A small drone shows its status through three arrow-shaped windows in its roof. The light comes from an LED on the circuit board below, and this part carries it up.

Requirements, with z from the board's top face and y forward on the centreline:

- Roof: underside at about z 8.4, outer face at about z 9.8.
- Windows: triangles 3.6 mm wide and 2.9 mm long, pointing aft, with their bases at y 5, 1 and −3.
- The board has clear standing spots of 2 mm diameter at y 7 and y −5.
- It goes in from below before the board and must not rattle out in a crash.
- The windows should look filled, but fingers should not rub the part.
- 300,000 a year.

The part must pass light and survive knocks, so it is moulded in polycarbonate. One plate, 5 × 16 × 1 mm, lies just under the roof and joins three triangular prisms, so a single piece fills all the windows. The prisms are 0.12 mm smaller all round than their openings and rise 1 mm from the plate. They end about half a millimetre below the outer face, out of reach of rubbing fingers.

Two legs, 1.5 mm at the tip, stand on the clear spots of the board. The board then traps the part against the roof with 0.1 to 0.4 mm of play, and no glue or screw is needed. The mould parts at the top of the plate, with the prisms on one side and the drafted legs on the other. The gate is at one end of the plate, away from the windows.

The part in FreeCAD (millimetres):

```python
"""Light guide. Here z counts from the floor on which the drone stands; the board's top face lies at z 33.6."""

import math
import FreeCAD as App
import Part
from FreeCAD import Vector

WALL = 1.0
RIB_DRAFT = 0.6
WINDOWS_Y, WINDOW_W, WINDOW_L = (5, 1, -3), 3.6, 2.9
BOARD_Z = 32.8
BOARD_T = 0.8
BOARD_TOP = BOARD_Z + BOARD_T
GUIDE_Z, GUIDE_LEGS_Y = (40.8, 41.8), (7, -5)  # light guide


def tan(degrees):
    return math.tan(math.radians(degrees))


def outline(points, z, inset=0.0):
    """A closed wire at height z, anticlockwise through corners (x, y)."""
    ahead = [*points[1:], points[0]]
    normals = [Vector(b[1] - a[1], a[0] - b[0], 0).normalize() for a, b in zip(points, ahead)]
    corners = [Vector(*p, z) - (normals[k - 1] + normals[k]) * (inset / (1 + normals[k - 1].dot(normals[k]))) for k, p in enumerate(points)]
    return Part.makePolygon([*corners, corners[0]])


def boss(x, y, d, root, tip, draft=RIB_DRAFT):
    """A drafted round that has its diameter at the tip."""
    height = abs(tip - root)
    return Part.makeCone(d / 2 + height * tan(draft), d / 2, height, Vector(x, y, root), Vector(0, 0, tip - root))


def status_window(y, z, inset=0.0):
    return outline([(-WINDOW_W / 2, y), (0, y - WINDOW_L), (WINDOW_W / 2, y)], z, inset)


low, high = GUIDE_Z
width, length = WINDOW_W + 1.4, GUIDE_LEGS_Y[0] - GUIDE_LEGS_Y[1] + 4
middle = sum(GUIDE_LEGS_Y) / 2 - 0.4
plate = Part.makeBox(width, length, high - low, Vector(-width / 2, middle - length / 2, low))
plate = plate.makeFillet(1, [e for e in plate.Edges if abs(e.Vertexes[0].Z - e.Vertexes[1].Z) > 0.5])

windows = [Part.Face(status_window(y, high, 0.12)).extrude(Vector(0, 0, WALL)) for y in WINDOWS_Y]
legs = [boss(0, y, 1.5, low, BOARD_TOP) for y in GUIDE_LEGS_Y]

result = plate.multiFuse(windows + legs).removeSplitter()
Part.show(result)
```
